An open 8 kg transformer hangs on an upright, earthed panel by two identical supports, one on each flat face of its core. Design the support. Datum: core face x = 0, panel z = 0, core middle y = 0.

- The core's underside stays at z = 5 mm.
- M5 core screws pass at y = ±55.5, z = 16.1 mm, some in insulating shoulders 6.3 mm across and 1.5 mm long. Their heads stand 4.4 mm off the support.
- Weld beads on the core's ends, y = ±66.6, z = 24.7 to 29.7 mm, join all its sheets. The support must earth them to the panel.
- It takes two panel screws at y = ±55.5 mm, with toothed washers: 1/4 inch, or M6 driven straight down with a socket 14.5 mm wide.
- Load on its two screws: about 170 N off the panel, 120 N along it.
- Room: x up to 36 mm, y within ±75 mm. From z = 27.7 mm up, the coil fills x up to 28.2 mm within y = ±42.1 mm; one of its wires hangs to z = 24.4 mm, beyond x = 7 mm.
- 10,000 a year; tooling for the whole transformer stays under €20,000.

The support has to carry 170 N, earth the core and leave room for a socket. An angle in 2 mm DC01 does this, and one progressive die makes both feet.

It is 133.2 mm long and 26 mm high, so its top corners meet the core's weld beads. A tack there earths the core, and the toothed washers cut the foot's paint. The 6.5 mm holes take the insulating shoulders, which end inside the 2 mm sheet.

The socket needs 2 + 4.4 + 7.25 = 13.65 mm from the core, so the slots are centred at 14 mm. It can't reach a screw at a slot's inner end. The slots are 7 x 12.5 mm: 7 mm passes 1/4 inch, and the length lets M6 shift 3.25 mm each way.

With the screws fully outward and 20 mm of flange working at each, stress is 85 x 16.25 / (20 x 2² / 6) = 104 MPa; the 120 N adds under 2 MPa. DC01 may yield at 140 MPa.

The part in build123d (millimetres):

```python
"""Foot."""

from build123d import *

TONGUE = 44.4
LEG = TONGUE / 2  # outer legs, yokes and the windows' width
CORE_W = 3 * TONGUE
CORE_Z = 5  # the feet hold the core off the panel
HOLE_D = 6.5  # takes a fibre washer's shoulder, and leaves air round the M5 shank
HOLE_PITCH = CORE_W - LEG
LOWER_HOLE_Z = CORE_Z + LEG / 2
FOOT_T = 2
FOOT_R = 1.5
FOOT_H = 26
FOOT_W = 25.5
SLOT_L, SLOT_W = 12.5, 7
SLOT_X = 14  # from the core's face


def bent_strip(corners, t, r):
    """Section of a strip, t thick, round the middle line through corners; r is the inside radius of its bends."""
    with BuildSketch(mode=Mode.PRIVATE) as section:
        with BuildLine():
            FilletPolyline(*corners, radius=r + t / 2)
        trace(line_width=t)
    return section.sketch


with BuildPart() as foot:
    with BuildSketch(Plane.XZ):
        add(bent_strip([(FOOT_T / 2, FOOT_H), (FOOT_T / 2, FOOT_T / 2), (FOOT_W, FOOT_T / 2)], FOOT_T, FOOT_R))
    extrude(amount=CORE_W / 2, both=True)
    with BuildSketch():
        with Locations((SLOT_X, 0)), GridLocations(0, HOLE_PITCH, 1, 2):
            SlotOverall(SLOT_L, SLOT_W)
    extrude(amount=FOOT_T, mode=Mode.SUBTRACT)
    with BuildSketch(Plane.YZ):
        with Locations((0, LOWER_HOLE_Z)), GridLocations(HOLE_PITCH, 0, 2, 1):
            Circle(HOLE_D / 2)
    extrude(amount=FOOT_T, mode=Mode.SUBTRACT)

result = foot.part
```
